Each landing leg of our drone is bolted up through two nylon mouldings into an aluminium beam. Nylon creeps, so the bolt would go slack. Please design the piece that keeps the joint tight.

Counting upward from the leg socket's lower face: the socket's flange is 4.75 mm thick with an 8.1 mm hole. The body's floor follows, 3 mm thick with an 8.2 mm hole. Then comes the beam's flat underside, black-anodised 6061-T6, with a 5.5 mm hole. An M5 cap screw, head 8.5 mm across, comes from below and pulls with 3 kN. Around the hole there is room for 14 mm across.

Both mouldings must be clamped to the beam, not left loose. The joint sees vibration, rain and pesticide. We use 16,000 a year.

A plain sleeve as long as the stack would carry the bolt but leave the nylon loose. So I give the sleeve a head, 12 mm across and 1 mm thick, that presses on the socket. Its shank is 7.6 mm long under the head, against 7.75 mm of nylon. The screw squeezes both mouldings first, and as they creep, the brass meets the beam and keeps the rest of the pull.

The shank is 8 mm across with a 5.2 mm bore. A 0.5 mm chamfer leads it from the first hole into the second. That leaves a contact ring from 5.5 to 7 mm on the beam, 14.7 mm². The full 3 kN gives 204 MPa there, below the yield of hard brass bar at about 300 MPa and of the beam's 6061-T6 at about 275 MPa.

Free-cutting brass suits 16,000 small turned pieces and doesn't rust. But where it is wet and the beam's anodising is scratched, brass makes the aluminium corrode. So the end of each sleeve is smeared with anti-corrosion jointing compound before it goes in, which keeps the water out from between the two metals.

The model, in FreeCAD:

```python
"""Leg limiter. z = 0 is the head's lower face, 1 mm below the socket's lower face; z points up to the beam."""

import FreeCAD as App
import Part
from FreeCAD import Vector

WALL = 3
LIMITER_D, LIMITER_BORE, LIMITER_HEAD = 8, 5.2, (12, 1)  # headed sleeves that keep the M5 screws' pull off the nylon
LEG_SQUEEZE, LEG_LIMITER_LEAD = 0.2, 0.5  # a leg bolt squeezes the socket and the body's floor before its limiter meets the beam
BOLT_SEAT = 4.8

LEG_LIMITER = (LIMITER_D, LIMITER_BORE, LIMITER_HEAD[1] + BOLT_SEAT + WALL - LEG_SQUEEZE)


def limiter(d, bore, length, lead):
    head = Part.makeCylinder(LIMITER_HEAD[0] / 2, LIMITER_HEAD[1])
    sleeve = Part.makeCylinder(d / 2, length - lead)
    tip = Part.makeCone(d / 2, d / 2 - lead, lead, Vector(0, 0, length - lead))
    hole = Part.makeCylinder(bore / 2, length + 2, Vector(0, 0, -1))
    return head.multiFuse([sleeve, tip]).cut(hole).removeSplitter()


# The end that meets the beam is smeared with anti-corrosion jointing compound before the sleeve goes in
result = limiter(*LEG_LIMITER, lead=LEG_LIMITER_LEAD)
Part.show(result)
```
